Fitters must be able to slide a proximity switch along a cylinder's dovetail channel and lock it anywhere. Design the clip that holds it.

Heights are from the channel's floor. The floor is 13 mm wide, and the sides lean in at 30° from upright to a mouth of 9.8 mm at 2.8 mm. The switch's body is 5.2 mm wide. Its set screw pushes on the floor with about 100 N and lifts the body until its underside is at 0.5 mm and its top at 4.8 mm; the clip must then be tight.

At one end the switch has a wider head. The 23.8 mm of body beyond it is free for the clip. A raised name strip, 11.1 × 1.4 mm and 0.8 mm high, is centred 8 mm from the head and must stay readable.

The switch is magnetic. Temperatures run from −20 to +80 °C. 8,000 a year.

The clip is a saddle: the switch lifts its roof, and its feet wedge under the channel's lips. The feet slope at the channel's own 30° and meet the lips just as the switch has risen to its height. With the screw slack, everything drops and slides.

Acetal slides easily on aluminium, stands the temperature and does not disturb a magnetic switch. At 8,000 a year it is injection moulded.

The tunnel is 5.5 mm wide at the roof, 0.15 mm clear of the switch on each side, and opens by 1° a side toward the feet so that the core draws out. The roof is 1.5 mm thick. From 4 mm above the floor the clip is 8.4 mm wide, narrower than the mouth.

It is 16 mm long, centred on the name strip. A slot of 11.5 × 1.8 mm shows the strip and keeps the clip from creeping along the switch. The section is widest at its feet, so the mould parts there and needs no slides.

The part in CadQuery (millimetres):

```python
"""Switch clip. A saddle over the switch, with dovetail feet. The channel's floor is y = 0, and the clip stands out toward -y."""

from math import radians, tan
import cadquery as cq

CHANNEL_FLOOR = 13
CHANNEL_ANGLE = 30
SWITCH_WIDTH = 5.2
SWITCH_HEIGHT = 4.8
SWITCH_LIFT = 0.5  # the set screw lifts switch and clip by this, until the clip's feet wedge in the dovetail
CLIP_WIDTH, CLIP_HEIGHT, CLIP_LENGTH, CLIP_CORNER = 8.4, 6.3, 16, 1.2
CLIP_SLOT_WIDTH, CLIP_SLOT_LENGTH = 1.8, 11.5
CLIP_TOE, CLIP_PLAY, CLIP_DRAFT = 1, 0.15, 1
CLIP_END_DRAFT = 3  # where the mould's halves shut on each other


def dovetail(height):
    """Half the width of a channel at a height above its floor."""
    return CHANNEL_FLOOR / 2 - height * tan(radians(CHANNEL_ANGLE))


def dovetail_height(width):
    return (CHANNEL_FLOOR - width) / 2 / tan(radians(CHANNEL_ANGLE))


def both_sides(half):
    """An outline from its right half."""
    return half + [(-x, y) for x, y in reversed(half)]


def clip_envelope():
    """The slab that a clip lies in, with the draft of its ends."""
    taper = (CLIP_HEIGHT - SWITCH_LIFT) * tan(radians(CLIP_END_DRAFT))
    return (
        cq.Workplane("YZ")
        .polyline([(-SWITCH_LIFT, 0), (-SWITCH_LIFT, CLIP_LENGTH), (-CLIP_HEIGHT, CLIP_LENGTH - taper), (-CLIP_HEIGHT, taper)])
        .close()
        .extrude(CHANNEL_FLOOR, both=True)
    )


def clip_tunnel():
    """The room for the switch in a clip."""
    roof = SWITCH_WIDTH / 2 + CLIP_PLAY
    return (
        cq.Workplane("XY")
        .polyline(both_sides([(roof, -SWITCH_HEIGHT), (roof + SWITCH_HEIGHT * tan(radians(CLIP_DRAFT)), 0)]))
        .close()
        .extrude(CLIP_LENGTH)
    )


toe, side = dovetail(CLIP_TOE), CLIP_WIDTH / 2
slot = (
    cq.Workplane("XZ")
    .center(0, CLIP_LENGTH / 2)
    .slot2D(CLIP_SLOT_LENGTH, CLIP_SLOT_WIDTH, 90)
    .extrude(CLIP_HEIGHT)
)

result = (
    cq.Workplane("XY")
    .polyline(both_sides([(side, -CLIP_HEIGHT), (side, -dovetail_height(CLIP_WIDTH)), (toe, -CLIP_TOE), (toe, -SWITCH_LIFT)]))
    .close()
    .extrude(CLIP_LENGTH)
    .edges("|Z")
    .edges("<Y")
    .fillet(CLIP_CORNER)
    .cut(clip_tunnel())
    .intersect(clip_envelope())
    .cut(slot)
)
```
